Six of these links, 6,000 a year, pass the crankshaft's motion to the legs of a walking robot. All must have the same pitches, or the feet land unevenly.

Three joints lie in one line, measured from the crank pin:

- 0 mm: a 1.2 mm wire crank pin turns in the link. The link must first be threaded over the wire's bends, of 1.5 mm centreline radius.
- 13 mm: an M2 screw is clamped to the link and carries a rocker beside it.
- 31.5 mm: the link turns on a 2.9 mm bush with a barrel 1.15 mm long, between a 4.5 mm flange and an M2 screw head 4 mm wide.

Two links share 2.3 mm of straight crank pin. When a foot is held, the pin pushes with up to 17 N; take it as square to the link. Speed is about 50 rpm, dry. Low mass helps.

The bush's barrel and the shared crank pin both ask for a link about 1 mm thick, so this is a flat strip of 1 mm PVC.

Its worst section is at the middle joint. There 17 N on a 13 mm lever gives 221 N·mm. A strip 6.5 mm wide with a 2.1 mm hole has a section modulus of 6.8 mm³, so the stress is about 32 MPa, below the roughly 45 MPa at which rigid PVC yields.

The three holes differ with their jobs. The crank's is 1.4 mm, because 1 mm sheet needs 1.35 mm to pass the bends. The middle one is 2.1 mm for the clamped screw. The last is 3 mm, which turns on the bush with 0.1 mm of play and is still covered by the 4 mm screw head.

The blank is die-cut, then all holes are drilled in one jig, which keeps the pitches equal. The ends reach 3.25 mm past the outer holes, with clipped and rounded corners.

CAD program (FreeCAD, mm):

```python
"""Connecting rod."""

import FreeCAD as App
import Part
from FreeCAD import Vector

T = 1  # PVC sheet
SCREW_HOLE = 2.1  # for M2
BUSH_HOLE = 3  # turns on the 2.9 mm bush
CRANK_HOLE = 1.4  # wide enough to be threaded round the bends of the crankshaft
ROD_ELBOW = 13  # crank pin to the lower rocker's joint
ROD_KNEE = 31.5  # crank pin to the leg's lower joint
LINK_W = 6.5
LINK_END = 3.25  # last hole to the end
LINK_CLIP = 1.6  # clipped corners
CLIP_R = 1.2


def clipped_end(x, way):
    """Corners of a link's end that reaches to x, on its +x (1) or -x (-1) side, anticlockwise."""
    half = way * LINK_W / 2
    return [
        Vector(x - way * LINK_CLIP, -half, 0),
        Vector(x, -half + way * LINK_CLIP, 0),
        Vector(x, half - way * LINK_CLIP, 0),
        Vector(x - way * LINK_CLIP, half, 0),
    ]


def link_outline(length):
    return clipped_end(-LINK_END, -1) + clipped_end(length + LINK_END, 1)


ROD_HOLES = [(0, CRANK_HOLE), (ROD_ELBOW, SCREW_HOLE), (ROD_KNEE, BUSH_HOLE)]
length = ROD_KNEE
holes = ROD_HOLES

corners = link_outline(length)
blank = Part.Face(Part.makePolygon(corners + corners[:1]))
part = blank.extrude(Vector(0, 0, T))
part = part.makeFillet(CLIP_R, [e for e in part.Edges if e.BoundBox.ZLength > T / 2])
for x, d in holes:
    part = part.cut(Part.makeCylinder(d / 2, T, Vector(x, 0, 0)))

result = part
Part.show(result)
```
